Coloured trim ring for the outer side of a toy robot's pod. Depths are from the pod's side face, positions from the middle of the side.

- The ring lies in a long dish with round ends, whose centres are 25.15 mm before and behind the middle. The dish's floor is 2.8 deep out to 6.65 from the centre line. It slopes up to 0.8 deep at 9.75, and a flat step runs on to 10.85.
- Four 2.2 mm holes go through the dish at ±22 and ±7.8 mm. Nothing inside the pod blocks them.
- It may stand up to 1 mm proud, and gets scraped along furniture.
- No marks on the visible face, and no fasteners to be seen.
- 200,000 a year.

The dish already places a ring on all sides, so the ring's back copies its floor, slope and step, with 0.05 mm of play at each side and 0.2 at each end. The front slopes inward too, which keeps the section thin. The outer edge stands only 0.4 mm proud and is rounded, so it slides along furniture.

A gap-filling adhesive holds it. Four pegs, 1.8 mm across, stand in the 2.2 mm holes. The adhesive fills the room round them, 0.2 mm at their round sides and up to 0.7 at their flats, and keys the ring to the wall. They are loose on purpose: if they located the ring as well, they would fight the dish over any difference in shrinkage.

A peg also takes the gate. The plastic enters through the end of one, inside the pod, so the visible face has no gate mark.

Two other marks threaten. Round pegs, 1.8 mm thick on a wall of about 1.4, would make the visible face sink in front of them. So each peg has two flats, toward the ring's ends, that leave it 0.8 mm thick, a little over half the wall. The plastic also flows both ways round the ring and meets near the peg diagonally opposite the gate, where it leaves a weld line across the face. A vent there and a fine matt texture on the whole face must hide it.

ABS, injection moulded, takes the colour right through, and scrapes show less.

The model, in build123d:

```python
"""Pod ring. z points out of the pod, whose side face is at z = 13.7; x runs along the dish from the middle of the side."""

from math import atan2, radians, tan
from build123d import *

DRAFT = 0.5  # degrees, unless pin() is told otherwise; the pegs have none
POD_W = 27.4
RING_SPAN, RING_R, RING_IN, RING_FLOOR = 25, 10.8, 5, 10.9
RING_PEGS, RING_PEG_D, RING_PEG_END = [(x, y) for x in (-22, 22) for y in (-7.8, 7.8)], 1.8, 9.7
RING_PEG_T = 0.8  # between a peg's flats; a thicker peg would sink the visible face


def slope(angle):
    return tan(radians(angle))


def outline(corners, inset=0):
    """A face through anticlockwise corners (x, y, radius), its sides moved in by inset."""
    spots, runs = [Vector(x, y) for x, y, _ in corners], []
    for k, (spot, (_, _, radius)) in enumerate(zip(spots, corners)):
        a, b = (spot - spots[k - 1]).normalized(), (spots[(k + 1) % len(spots)] - spot).normalized()
        left = Vector(-a.Y - b.Y, a.X + b.X) / (1 + a.dot(b))
        turn = atan2(a.cross(b).Z, a.dot(b))
        way = 1 if turn > 0 else -1
        spot, radius = spot + left * inset, radius and radius - way * inset
        leg = radius * tan(abs(turn) / 2)
        runs.append([spot - a * leg, spot + (left - left.normalized()) * radius * way, spot + b * leg] if radius > 0.05 else [spot])
    edges = []
    for before, run in zip(runs[-1:] + runs, runs):
        edges.append(Edge.make_line(before[-1], run[0]))
        if len(run) > 1:
            edges.append(Edge.make_three_point_arc(*run))
    return Face(Wire(edges))


def polygon(*points):
    """A face through points (x, y) or (x, y, radius)."""
    return outline([(*point, 0)[:3] for point in points])


def racetrack(section, span, half=False):
    """A section (radius, height) carried round a slot whose centres lie at +-span on x; half: the side of +y only."""
    end = Pos(span, 0, 0) * Plane.XZ.location * section
    quarter = Solid.revolve(end, 90, Axis((span, 0, 0), (0, 0, 1)))
    if half:
        bend = quarter
    else:
        bend = Solid.revolve(end.rotate(Axis((span, 0, 0), (0, 0, 1)), -90), 180, Axis((span, 0, 0), (0, 0, 1)))
    straight = Solid.extrude(end.rotate(Axis((span, 0, 0), (0, 0, 1)), 90), (-2 * span, 0, 0))
    others = [bend.mirror(Plane.YZ)] + ([] if half else [straight.mirror(Plane.XZ)])
    return straight.fuse(bend, *others).clean()


def pin(d, start, end, at=(0, 0), plane=Plane.XY, draft=DRAFT):
    """A round boss or hole along the plane's normal: d across at end, wider toward start."""
    base = Plane(plane.from_local_coords((*at, start)), plane.x_dir, plane.z_dir * (1 if end > start else -1))
    length = abs(end - start)
    return Solid.make_cone(d / 2 + length * slope(draft), d / 2, length, base) if draft else Solid.make_cylinder(d / 2, length, base)


def ring_seat():
    return [(6.6, RING_FLOOR), (RING_R - 1.1, POD_W / 2 - 0.8), (RING_R, POD_W / 2 - 0.8)]


top = POD_W / 2 + 0.4
with BuildPart() as ring:
    add(racetrack(polygon((RING_IN, RING_FLOOR), *ring_seat(), (RING_R, top, 0.6), (RING_R - 1.7, top, 1), (RING_IN, RING_FLOOR + 0.8, 0.5)), RING_SPAN))
    for x, y in RING_PEGS:  # the flats face the ring's ends, so that the wall's slope doesn't thicken the root
        between = Pos(x - RING_PEG_T / 2, y - 1, RING_PEG_END - 1) * Solid.make_box(RING_PEG_T, 2, 5)
        add(pin(RING_PEG_D, RING_FLOOR + 1.6, RING_PEG_END, (x, y), draft=0) & between)

result = ring.part
```
